Each wheel of a three-wheeled cart turns on two 6201 bearings (12 x 32 x 10 mm) on a fixed 12 mm axle. An M10 locknut, tightened to 25 N m, clamps the inner rings along the axle. Design what keeps those rings apart, so that the nut can't load the balls sideways.

- The outer rings sit against a shoulder in the hub that is 20 mm long.
- The hub's bore between the bearings is 26 mm and turns with the wheel.
- The inner rings are about 18.4 mm across at their faces.
- The clamping force is about 12.5 kN.
- The bearings are sealed, and the cart runs indoors.
- Yearly need: three, for one cart.

The inner rings must stand as far apart as the hub's shoulder holds the outer ones, so the length is 20 mm. If it were shorter, the nut would squeeze the bearings against the shoulder.

The outside is 17 mm. That stays within the 18.4 mm inner ring, off the seals, and leaves 4.5 mm all round to the turning hub. The bore is 12.2 mm, so the spacer slides over the axle.

With edges broken by 0.3 mm, the end faces are 16.4 by 12.8 mm, or 83 mm². The nut's 12.5 kN gives 151 MPa there, below the yield of 6061-T6.

It is turned from 18 mm bar: drilled, parted off and faced. The two end faces are the only surfaces that work.

CAD program (build123d, mm):

```python
"""Hub spacer."""

import math
from collections import namedtuple
from build123d import *

LEAD_IN = 0.5
EDGE_BREAK = 0.3
PITCH = {2: 0.4, 3: 0.5, 4: 0.7, 5: 0.8, 6: 1, 8: 1.25, 10: 1.5, 12: 1.75}  # ISO metric coarse
Bearing = namedtuple("Bearing", "bore outside width")
WHEEL_BEARING = Bearing(12, 32, 10)
HUB_HALF = 20
SPACER_D = 17
UNDER = (Align.CENTER, Align.CENTER, Align.MAX)


def seat(point, normal, x_dir=None):
    """A place on a face, with z along the face's normal."""
    return Location(Plane(origin=point, x_dir=x_dir, z_dir=normal))


def core_hole(hole):
    """Diameter and depth of the drill under a blind thread or a reamed hole."""
    if hole.reamed:
        return round(hole.d - 0.3, 1) if hole.d < 13 else hole.d - 0.5, hole.depth + (0.5 if hole.blind else 2)
    return round(hole.d - PITCH[hole.d] + 0.01, 1), hole.depth + 3 * PITCH[hole.d]


def drill_point(d):
    return d / 2 / math.tan(math.radians(59))


def cut_holes(holes):
    for hole in holes:
        with Locations(seat(hole.at, -hole.along)):
            Cylinder(hole.d / 2, hole.depth, align=UNDER, mode=Mode.SUBTRACT)
            if hole.sink:
                Cone(hole.d / 2, hole.sink / 2, (hole.sink - hole.d) / 2, align=UNDER, mode=Mode.SUBTRACT)
            if hole.blind:
                d, depth = core_hole(hole)
                Cylinder(d / 2, depth, align=UNDER, mode=Mode.SUBTRACT)
                with Locations((0, 0, -depth)):
                    Cone(0, d / 2, drill_point(d), align=UNDER, mode=Mode.SUBTRACT)


Step = namedtuple("Step", "d to kind", defaults=("",))  # one diameter of a turned piece, up to a height: plain, a "thread" or a "relief"
Turned = namedtuple("Turned", "start steps bore bore_from edge", defaults=(0, None, LEAD_IN))  # a bore runs through, or is drilled from the top down to bore_from


def lead_in(piece, step):
    return round(0.75 * PITCH[step.d], 1) if step.kind == "thread" else piece.edge


def outline(piece, reliefs=True):
    """Radius and height round the outside of a turned piece, with a chamfer on each end and shoulder."""
    points, z, steps = [], piece.start, piece.steps
    for k, step in enumerate(steps):
        below, above = steps[k - 1].d if k else 0, steps[k + 1].d if k + 1 < len(steps) else 0
        if step.kind == "relief":
            r = (step.d if reliefs else min(below, above)) / 2
            points += [(r, z), (r, step.to)]
        else:
            beyond = [steps[j].d if 0 <= j < len(steps) else 0 for j in (k - 2, k + 2)]
            below = beyond[0] if k and steps[k - 1].kind == "relief" else below
            above = beyond[1] if above and steps[k + 1].kind == "relief" else above
            r, c = step.d / 2, lead_in(piece, step)
            points += [(max(r - c, below / 2), z), (r, z + c)] if below < step.d else [(r, z)]
            points += [(r, step.to - c), (max(r - c, above / 2), step.to)] if above < step.d else [(r, step.to)]
        z = step.to
    return [p for k, p in enumerate(points) if not k or p != points[k - 1]]


def half_section(piece):
    top, r, c = piece.steps[-1].to, piece.bore / 2, piece.edge
    if not piece.bore:
        inside = [(0, top), (0, piece.start)]
    elif piece.bore_from is None:
        inside = [(r + c, top), (r, top - c), (r, piece.start + c), (r + c, piece.start)]
    else:
        inside = [(r + c, top), (r, top - c), (r, piece.bore_from), (0, piece.bore_from - drill_point(piece.bore)), (0, piece.start)]
    return profile(outline(piece) + inside)


def profile(points, plane=Plane.XZ):
    with BuildSketch(plane) as section:
        with BuildLine():
            Polyline(*points, close=True)
        make_face()
    return section.sketch


def ring(d, bore, length):
    """A sleeve or spacer: its edges are only broken, so that its ends bear."""
    return Turned(0, [Step(d, length)], bore, edge=EDGE_BREAK)


HUB_SPACER = ring(SPACER_D, WHEEL_BEARING.bore + 0.2, 2 * (HUB_HALF - WHEEL_BEARING.width))
piece = HUB_SPACER
holes = ()

with BuildPart() as part:
    revolve(half_section(piece), Axis.Z)
    cut_holes(holes)

result = part.part
```
